A bright orange boss decorates each flank of a small black display car, 600 a year in all, and must keep its colour under daily wiping. It sits on a 5 mm side wall, inside a 20 mm round window in a 2 mm outer panel, and is held by one M4 × 10 socket screw in a threaded hole at the window's centre. A washer of 12 mm diameter and 1 mm thickness must lie flush in its face under the screw head. The screw may not reach the wall's inner face, because a watch strap passes there, and the boss carries no load but the screw's own clamping at 0.2 N·m.

Orange acrylic is coloured right through, so wiping can't remove the colour. The disc is engraved and laser-cut from 6 mm sheet, then counterbored.

The thickness follows from the screw. With the head on a flush washer, 10 − 6 = 4 mm enters the 5 mm wall, and the tip stops 1 mm short of the strap, or 0.45 mm if disc and wall are both 5 % thin.

A diameter of 17.5 mm leaves a gap of 1.25 mm all round in the window, so the panel's position doesn't matter. The counterbore is 12.2 mm wide and 1 mm deep. The 4.5 mm hole clears the screw.

At 0.2 N·m the screw pulls about 0.2/(0.2 × 0.004) = 250 N. The large washer spreads this over 97 mm², or 2.6 MPa, which is gentle on acrylic. Eight engraved rivets fill the ring between counterbore and edge.

The part in FreeCAD (millimetres):

```python
"""Side disc."""

import math

import FreeCAD as App
import Part
from FreeCAD import Vector

groove_w, groove_depth = 0.3, 0.3
m4_clear = 4.5
rivet_d = 1.1
disc_d, disc_t, disc_rivet_circle, disc_rivet_count = 17.5, 6, 15, 8
washer_t = 1
washer_seat_d = 12.2  # the washer lies flush in the disc


def engrave(shape, paths, top):
    """Cuts a groove along each path into the face at height top."""
    grooves = []
    for path in paths:
        base = path.Center + Vector(0, 0, top - groove_depth)
        outer = Part.makeCylinder(path.Radius + groove_w / 2, groove_depth, base)
        inner = Part.makeCylinder(path.Radius - groove_w / 2, groove_depth, base)
        grooves.append(outer.cut(inner))
    return shape.cut(grooves)


def rings(places, d):
    return [Part.Circle(place, Vector(0, 0, 1), d / 2) for place in places]


def disc_rivets():
    angles = [math.radians((360 * i + 180) / disc_rivet_count) for i in range(disc_rivet_count)]
    places = [Vector(math.cos(a), math.sin(a), 0) * (disc_rivet_circle / 2) for a in angles]
    return rings(places, rivet_d)


disc = Part.makeCylinder(disc_d / 2, disc_t)
disc = disc.cut(Part.makeCylinder(m4_clear / 2, disc_t))
disc = disc.cut(Part.makeCylinder(washer_seat_d / 2, washer_t, Vector(0, 0, disc_t - washer_t)))
disc = engrave(disc, disc_rivets(), disc_t)

result = disc
Part.show(result)
```
